- Joins a robot arm's shoulder bracket to the rotating output of its base reducer.
- Datum: turning axis, at the output's face; z up.
- Output: 76 mm across, with twelve M4 threads, 6 mm deep, on a 57 mm circle. A faster tube, 35 mm across, stands 1 mm above the face.
- The fixed housing round it is 140 mm across. It ends 1 mm below the face out to 90 mm diameter, and at least 2 mm below it beyond that.
- Bracket on top: an upright plate 146 mm wide, its foot from y -42 to -58. M6 threads at x ±20 and ±60, y -50, and 5 mm dowels at x ±40.
- A 3 mm pin from above sets the zero, at 64.5 mm radius and 45 degrees.
- A cable clip takes an M5 screw at (-20, 48).
- Loads: 60 N m turning, 150 N m tilting about y.
- Damp air. Ten a year.

Two screw patterns have to meet in one stiff plate, with almost no room beneath it. I mill it from both sides out of aluminium 6061, 16 mm thick, and anodise it.

From below, a recess 76.04 mm across and 0.6 mm deep centres the plate on the output. That leaves 0.4 mm above the inner part of the fixed housing and 1.4 mm above its outer rim, so the underside has to be flat and clean. The inner bracket screws pass over the housing, so all four heads are sunk 6.5 mm into the underside, with 9.5 mm of metal left under them. A 38 mm recess, 3 mm deep, clears the faster tube.

At 150 N m the outer bracket screws pull with 150,000 x 60 / 8,000 = 1,125 N, and the worst reducer screw with 2 x 150,000 / (12 x 28.5) = 877 N. Both are modest for M6 and M4.

The outline is a 146 mm disc, squared off toward the bracket so that its whole foot is supported. The dowels are pressed in here; the zero pin's hole is reamed to slide.

The part in CadQuery (millimetres):

```python
"""Turntable. Origin on the turning axis at the plate's underside, 0.6 mm below the output's face; z up."""

import math
import cadquery as cq

CLEAR = {4: 4.5, 6: 6.6}
DOWEL_HOLE = {5: 4.97}  # reamed tight
SLIP_HOLE = {3: 3.02}  # reamed for a dowel to slide in


def ring(d, count, start=0):
    return [(d / 2 * math.cos(a), d / 2 * math.sin(a)) for a in (math.radians(start + 360 * k / count) for k in range(count))]


WAVE = {25: dict(shaft=35, face=76, face_pcd=57, face_n=12)}
FACE_SCREWS = {size: ring(w["face_pcd"], w["face_n"]) for size, w in WAVE.items()}
PILOT_DEPTH = 0.6
FACE_SINK = 4.5
TURNTABLE_T = 16
SHOULDER_D = 146
BRACKET_Z = 42
SHOULDER_T = 16
FOOT_BOLTS, FOOT_DOWELS = (-60, -20, 20, 60), (-40, 40)
J1_MASTER = ring(129, 1, 45)
TABLE_CLIP = (-20, 48)

w, edge = WAVE[25], BRACKET_Z + SHOULDER_T
r = SHOULDER_D / 2
line = -BRACKET_Z - SHOULDER_T / 2

# plate, with the recesses in its underside
part = (
    cq.Workplane("XY")
    .moveTo(-r, -edge)
    .lineTo(r, -edge)
    .lineTo(r, 0)
    .threePointArc((0, r), (-r, 0))
    .close()
    .extrude(TURNTABLE_T)
    .pushPoints([(0, 0)])
    .circle((w["face"] + 0.04) / 2)
    .cutBlind(PILOT_DEPTH)
    .pushPoints([(0, 0)])
    .circle((w["shaft"] + 3) / 2)
    .cutBlind(3)
    .pushPoints([(x, line) for x in FOOT_BOLTS])
    .circle(11 / 2)
    .cutBlind(6.5)
)

# holes from the top
part = (
    part.faces(">Z")
    .workplane(origin=(0, 0, 0))
    .pushPoints(FACE_SCREWS[25])
    .cboreHole(CLEAR[4], 8, FACE_SINK)
    .pushPoints([(x, line) for x in FOOT_BOLTS])
    .hole(CLEAR[6])
    .pushPoints([(x, line) for x in FOOT_DOWELS])
    .hole(DOWEL_HOLE[5])
    .pushPoints(J1_MASTER)
    .hole(SLIP_HOLE[3])
    .pushPoints([TABLE_CLIP])
    .hole(5)
)

result = part
```
